Please design the arm of a four-motor drone frame. One shape must serve all four corners, two of them face down. We need 20,000 a year, from materials that the workshop stocks, at most 80 g each.

Datum: motor axis, u outward along the arm, v square to it.

- Motor: four M4 screws on a 30 mm circle, at 45 degrees to u; 12 mm hole for the shaft screw.
- Ties to the neighbouring arms: M3 at u -106.5 and -114.5, v ±11.
- Two body plates clamp the root from u -238 inward. M3 screws: (-244.0, -4.6), (-243.0, 7.5) and a locating one at (-262.0, -6.5). An M2 head, up to 4 mm across, passes at (-269.3, -7.8).
- Neighbouring roots meet this one on two square planes through (-283.2, -10.4), at -34.5 and 55.5 degrees to u.
- A foot 32 x 14 mm is stuck on at u -42.

The motor pulls 45 N upward and should rise no more than 10 mm.

The arm is a cantilever, 238 mm from plate edge to motor. I rout it from 8 mm phenolic laminate, 19 mm wide at the body and 15.4 mm at the motor pad, because the moment falls toward the tip. The foot still fits on the narrow end.

At the root screws, 45 N x 244 mm over a net 15.7 x 8 mm section gives 66 MPa. Stiffness is the weak point. At 8 GPa the motor rises about 32 mm, so the 10 mm target is missed. A 12 mm sheet would just reach it, with 32 / 1.5³ = 9.5 mm, but at about 100 g. Carbon laminate of the same outline would rise 5 mm; until it is used, this arm must not fly.

Lugs 31 mm wide carry the tie screws, so the beam between them stays slim. The tail fills its quarter of the body, 0.05 mm off each plane, which roughly sets the arm's angle. Its locating hole is 3.2 mm, the other M3 holes 3.4 mm. Every hole goes straight through, so the arm works either way up.

The model, in FreeCAD:

```python
"""Arm. One shape for all four corners: the front left and rear right arms lie face down."""

import math

import FreeCAD as App
import Part
from FreeCAD import Vector

ARM_T = 8
M3_CLEAR = 3.4
M4_CLEAR = 4.3
M3_CLOSE = 3.2  # ISO 273 fine
MOTOR_X, MOTOR_Y = 455 / 2, 338 / 2
MOTOR_PCD = 30
SHAFT_HOLE = 12
ARM_ANGLE = 34.5
BOARD_M3, BOARD_M2 = 30.5, 20
ACCESS_M2 = 4.4
ROOT_NUT = (29, 27)
ROOT_POST = (23, 37.5)
LUG_U = -110.5
LUG_PITCH = (8, 22)  # four brace screws
LUG_HALF = [(13, 8.2, 2), (7, 15.5, 2), (-8, 15.5, 4), (-15, 8.5, 2)]  # from the lug's middle
MOTOR_PAD_HALF = [(29, 4.5, 6), (9, 18, 10), (0, 12.8, 2), (-10, 19, 11), (-20, 7.7, 2)]
MOTOR_PAD_WINDOW = [(23.5, 0, 1.8), (13.5, 3.9, 2), (10, 0, 2)]
ROOT_NECK = [(-240, 9.8), (-247, -9.5)]  # where the two long edges end under the plates
ROOT_PLAY = 0.05  # each root face that butts on a neighbouring arm stands this far off the plane between them
ROOT_TAIL = [(15, 42, 4), (ROOT_PLAY, 30, 2), (ROOT_PLAY, ROOT_PLAY, 3), (23, ROOT_PLAY, 2), (24, 16, 6)]  # in frame coordinates


def in_arm(x, y):
    """Arm coordinates of a point in the front right quarter of the frame."""
    p = App.Rotation(Vector(0, 0, 1), -ARM_ANGLE).multVec(Vector(x - MOTOR_X, y - MOTOR_Y, 0))
    return p.x, p.y


def across_x(half):
    """A whole outline from its upper half."""
    return half + [(x, -y, r) for x, y, r in reversed(half) if y]


def outline(corners):
    """A face through the corners, each rounded to its own radius."""
    points = [Vector(x, y, 0) for x, y, _ in corners]
    rounds = []
    for i, corner in enumerate(points):
        radius = corners[i][2]
        back = (points[i - 1] - corner).normalize()
        ahead = (points(i + 1) if False else points[(i + 1) % len(points)]) - corner
        ahead.normalize()
        half_angle = back.getAngle(ahead) / 2
        setback = radius / math.tan(half_angle)
        middle = corner + (back + ahead).normalize() * (radius / math.sin(half_angle) - radius)
        rounds.append((corner + back * setback, middle, corner + ahead * setback))

    edges = []
    for i, (start, middle, end) in enumerate(rounds):
        edges.append(Part.LineSegment(rounds[i - 1][2], start).toShape())
        if corners[i][2]:
            edges.append(Part.Arc(start, middle, end).toShape())
    return Part.Face(Part.Wire(edges))


def lug_holes(side):
    """Arm coordinates of one brace's two screws: side 1 is the end brace's, -1 the side brace's."""
    return [(LUG_U + way * LUG_PITCH[0] / 2, side * LUG_PITCH[1] / 2) for way in (1, -1)]


def hole(x, y, diameter):
    """A cutter through the arm's whole thickness."""
    return Part.makeCylinder(diameter / 2, ARM_T + 2, Vector(x, y, -1))


edge = MOTOR_PAD_HALF + [(LUG_U + u, v, r) for u, v, r in LUG_HALF]
root = [(*ROOT_NECK[0], 3), *[(*in_arm(x, y), r) for x, y, r in ROOT_TAIL], (*ROOT_NECK[1], 0)]
arm = outline(edge + root + [(u, -v, r) for u, v, r in reversed(edge) if v]).extrude(Vector(0, 0, ARM_T))

window = outline(across_x(MOTOR_PAD_WINDOW)).extrude(Vector(0, 0, ARM_T + 2))
window.translate(Vector(0, 0, -1))
cutters = [window, hole(0, 0, SHAFT_HOLE)]
for angle in (45, 135, 225, 315):
    a = math.radians(angle)
    cutters.append(hole(MOTOR_PCD / 2 * math.cos(a), MOTOR_PCD / 2 * math.sin(a), M4_CLEAR))
for x, y in lug_holes(1) + lug_holes(-1) + [in_arm(*ROOT_NUT), in_arm(*ROOT_POST)]:
    cutters.append(hole(x, y, M3_CLEAR))
cutters.append(hole(*in_arm(BOARD_M3 / 2, BOARD_M3 / 2), M3_CLOSE))
cutters.append(hole(*in_arm(BOARD_M2 / 2, BOARD_M2 / 2), ACCESS_M2))

result = arm.cut(cutters)
Part.show(result)
```
